- Holds a sealed end-of-stroke switch on the side of an air cylinder.
- Datum: the face on the spacer below, at the switch's axis.
- The switch screws in from outside with a 9/16-18 UNF stem. Its thread lies 2.5 to 14 mm below its shoulder, and a 12.7 mm probe continues through the spacer.
- The switch's shoulder must rest 15.9 mm above the datum; its head is 25 mm in diameter.
- Two 1/4-20 socket screws, heads 9.5 mm across, stand 19.05 mm above and below the axis and clamp block and spacer to the cylinder.
- A neighbouring bolt head lies 25.9 mm below the axis.
- Air may reach both faces at up to 30 bar. Each joint has a 14 × 1.5 O-ring, and the spacer's face is flat.
- Volume: 1,000 a year.

The screws clamp this block and not the switch's housing, so the switch can be bought as it comes. Their heads clear its 25 mm head by 1.8 mm.

- At 15.875 mm thick, the block takes the stem's whole 11.5 mm of thread and gives its shoulder a fixed height.
- Both faces have an O-ring seat round the thread, 17 mm wide and 1.15 mm deep. One seals under the switch's shoulder, the other on the spacer.
- The outline is 31.75 mm wide with ends on a 25.4 mm radius. That leaves 2.95 mm of steel outside the 6.8 mm screw holes and keeps the lower end 0.5 mm above the bolt head.

Air at 30 bar on a 17 mm ring lifts with about 0.7 kN, little for S235. The block is milled from flat bar, tapped and blackened.

CAD program (CadQuery, mm):

```python
"""Switch block."""

import cadquery as cq

IN = 25.4
BLOCK_D, BLOCK_W, BLOCK_T = 2 * IN, 1.25 * IN, 0.625 * IN
SCREW_SPACING, SCREW_HOLE = 1.5 * IN, 6.8
STEM_THREAD = 0.5625 * IN
SWITCH_RING_SEAT_D, SWITCH_RING_SEAT_DEPTH = 17, 1.15

block = (
    cq.Workplane("XY")
    .circle(BLOCK_D / 2)
    .extrude(BLOCK_T)
    .intersect(cq.Workplane("XY").rect(BLOCK_W, 2 * BLOCK_D).extrude(BLOCK_T))
)
for face in (">Z", "<Z"):  # thread for the switch, and an O-ring seat in each face
    block = (
        block.faces(face)
        .workplane(origin=(0, 0, 0))
        .cboreHole(STEM_THREAD, SWITCH_RING_SEAT_D, SWITCH_RING_SEAT_DEPTH)
    )
block = (
    block.faces(">Z")
    .workplane(origin=(0, 0, 0))
    .rarray(1, SCREW_SPACING, 1, 2)
    .hole(SCREW_HOLE)
)

result = block
```
